A drilled passage in a hydraulic valve block needs closing at its lower end. Heights count upward from the block's lower face.

- The bore is 5 mm in diameter, with a 30 degree lead-in cone that opens to 5.8 mm at the face.
- A 3 mm cross passage meets it at 9 mm and must stay open.
- On each side, 7.5 mm away, runs a 7 mm bore with a rotary spool that has only 0.015 mm of play. The plug must not distort these bores.
- A flat steel plate is screwed over the face afterwards.
- Oil at up to 15 bar, from -15 to 70 C. No leak.
- Needed: 6,000 a year.

Only 1.5 mm of metal separates this bore from each spool, so a pressed or expanding plug could bulge the wall and jam a valve. This one slides in: 4.96 mm in a 5 mm bore, sealed by a 3.2 × 1 O-ring in a groove 3 mm up.

The oil pushes it out with 1.5 MPa × 19.6 mm² = 29 N at most. The plate over the face takes that, so the plug needs no thread or snap ring.

Its lower end flares to 5.76 mm at the lead-in's own angle, so it fills the cone and can't be pushed in too far. It is 5 mm long and ends 2.5 mm short of the cross passage. It is turned from 6061 bar and parted off, all in one chucking.

The model, in build123d:

```python
"""Bore plug. The block's lower face lies at z = 52."""

import math
from build123d import *

LEAD = 0.4  # lead-in chamfer
PLAY = 0.04
BLOCK_BOTTOM = 52
SPOOL_LEAD = (0.4, 30)
CHECK_D = 5
BORE_PLUG_LONG = 5
PLUG_RING = (3.2, 1, 55)
SQUEEZE, GROOVE_WIDE = 0.85, 1.35  # groove depth and width in cords


def outline(corners):
    """A flat face through the corners, each rounded by its radius if it has one."""
    spots, runs = [Vector(*c[:2]) for c in corners], []
    for k, corner in enumerate(corners):
        here = spots[k]
        if len(corner) == 2:
            runs.append([here])
            continue
        back, on = (spots[k - 1] - here).normalized(), (spots[(k + 1) % len(spots)] - here).normalized()
        half = math.acos(back.dot(on)) / 2
        reach = corner[2] / math.tan(half)
        runs.append([here + back * reach, here + (back + on).normalized() * corner[2] * (1 / math.sin(half) - 1), here + on * reach])
    edges = []
    for run, following in zip(runs, runs[1:] + runs[:1]):
        if len(run) == 3:
            edges.append(Edge.make_three_point_arc(*run))
        if (following[0] - run[-1]).length > 1e-6:
            edges.append(Edge.make_line(run[-1], following[0]))
    face = Face(Wire(edges))
    return face if face.normal_at().Z > 0 else -face


def turned(profile, plane=Plane.XY, mode=Mode.ADD):
    """Revolves a profile about the plane's z in the part being built."""
    revolve(plane * (Plane.XZ * outline(profile)), Axis(plane.origin, plane.z_dir), mode=mode)


def groove(ring, bore):
    """Corners of the groove for an O-ring that seals in that bore, from below."""
    root, half = bore / 2 - SQUEEZE * ring[1], GROOVE_WIDE * ring[1] / 2
    return [(bore, ring[2] - half), (root, ring[2] - half), (root, ring[2] + half), (bore, ring[2] + half)]


def closed(profile, bore=0):
    """An outer profile closed along its bore, or along the axis."""
    return [(bore / 2, profile[0][1]), *profile, (bore / 2, profile[-1][1])]


PLUG_R = (CHECK_D - PLAY) / 2
BORE_PLUG = [(PLUG_R + SPOOL_LEAD[0], BLOCK_BOTTOM), (PLUG_R, BLOCK_BOTTOM + SPOOL_LEAD[0] / math.tan(math.radians(SPOOL_LEAD[1]))), (PLUG_R, BLOCK_BOTTOM + BORE_PLUG_LONG - LEAD), (PLUG_R - LEAD, BLOCK_BOTTOM + BORE_PLUG_LONG)]

with BuildPart() as plug:
    turned(closed(BORE_PLUG))
    turned(groove(PLUG_RING, CHECK_D), mode=Mode.SUBTRACT)

result = plug.part
```
